Inside the thigh of a running robot, a rod links the knee drive's crank to the lever on the shin. Please design it for 20 a year.

It connects two parallel 16 mm pins, 400 mm apart, each in a fork with a gap of 20.4 mm. It pushes and pulls with up to 20.4 kN along the line of the pins, and swings on them as the knee bends through 145°.

Room, measured from the line through both pins: 14 mm ahead everywhere; 8.9 mm behind, except within 20 mm of each pin, where it is free. When the leg is folded, the 20 mm knee pin comes to rest beside the rod. Its centre is then 14.4 mm behind the line and 45.8 mm above the lower pin.

The rod runs dry and cannot be reached without opening the thigh, so its bearings must be replaceable.

A 20.4 kN push over 400 mm is first a question of buckling. I mill the rod from flat 7075-T6 bar as an I-beam, 20 × 20 mm, with flutes 11 mm wide and a 5 mm web. Fore and aft it buckles at about 51 kN. Sideways it would at 27 kN even with hinged ends, and there the forks also steady it.

The shank reaches 8 mm behind the pin line and 12 mm ahead, to use the room as it lies. The eyes have a radius of 13 mm and are bored 18 mm for pressed-in bronze bushes, which can be changed. They must be PTFE-lined, since plain bronze needs grease and this rod runs dry. Bush pressure is 20.4 kN / (16 × 20) = 64 MPa.

A shallow scoop clears the folded knee's pin by 0.7 mm. It leaves 15.7 mm of width, so the flutes stop short and the rod stays solid there. Push and offset together give 65 + 102 = 167 MPa. The push also bows the rod ahead, by about 0.8 mm at the scoop, which adds 20 MPa. That makes 187 MPa, the highest stress in the shank; 7075-T6 yields near 500 MPa.

The model, in CadQuery:

```python
"""Knee rod. A straight I-beam, left solid where a scoop clears the knee pin of the folded leg.
The origin is the middle of the upper eye; x points ahead and z up, so the lower pin lies at z = -400."""

import math
import cadquery as cq

THIGH = 400
KNEE_BEARING = (20, 42, 16)
KNEE_CRANK = 48
KNEE_LEVER_ANGLE = 17.5
KNEE_ROD = (20, 20, 13)
KNEE_ROD_BACK, KNEE_ROD_FLUTE, KNEE_ROD_WEB, KNEE_ROD_SCOOP = 8, 11, 5, 60
KNEE_ROD_BUSH = 18


def polar(radius, angle):
    return radius * math.cos(math.radians(angle)), radius * math.sin(math.radians(angle))


LEVER_PIN = polar(KNEE_CRANK, 90 - KNEE_LEVER_ANGLE)

width, thick, eye = KNEE_ROD
eyes, middle = [(0, 0), (0, -THIGH)], width / 2 - KNEE_ROD_BACK
scoop = (KNEE_BEARING[0] / 2 + 0.7 - LEVER_PIN[0] - KNEE_ROD_SCOOP, LEVER_PIN[1] - THIGH)
top, bottom = -2 * eye, scoop[1] + 28

# The shank's sides meet the eyes this far from the pins
front = width - KNEE_ROD_BACK
back_drop = math.sqrt(eye**2 - KNEE_ROD_BACK**2)
front_drop = math.sqrt(eye**2 - front**2)

rod = (
    cq.Workplane("XZ")
    .moveTo(-KNEE_ROD_BACK, -back_drop)
    .threePointArc((0, eye), (front, -front_drop))
    .lineTo(front, front_drop - THIGH)
    .threePointArc((0, -THIGH - eye), (-KNEE_ROD_BACK, back_drop - THIGH))
    .close()
    .extrude(thick / 2, both=True)
    .edges("|Y")
    .fillet(12)
)
rod = rod.cut(cq.Workplane("XZ").center(*scoop).circle(KNEE_ROD_SCOOP).extrude(thick / 2, both=True))
for way in (-1, 1):
    flute = (
        cq.Workplane("XZ", origin=(middle, way * KNEE_ROD_WEB / 2, (top + bottom) / 2))
        .slot2D(top - bottom, KNEE_ROD_FLUTE, 90)
        .extrude(-way * (thick - KNEE_ROD_WEB) / 2)
    )
    rod = rod.cut(flute)
rod = rod.cut(cq.Workplane("XZ").pushPoints(eyes).circle(KNEE_ROD_BUSH / 2).extrude(thick / 2, both=True))

result = rod
```
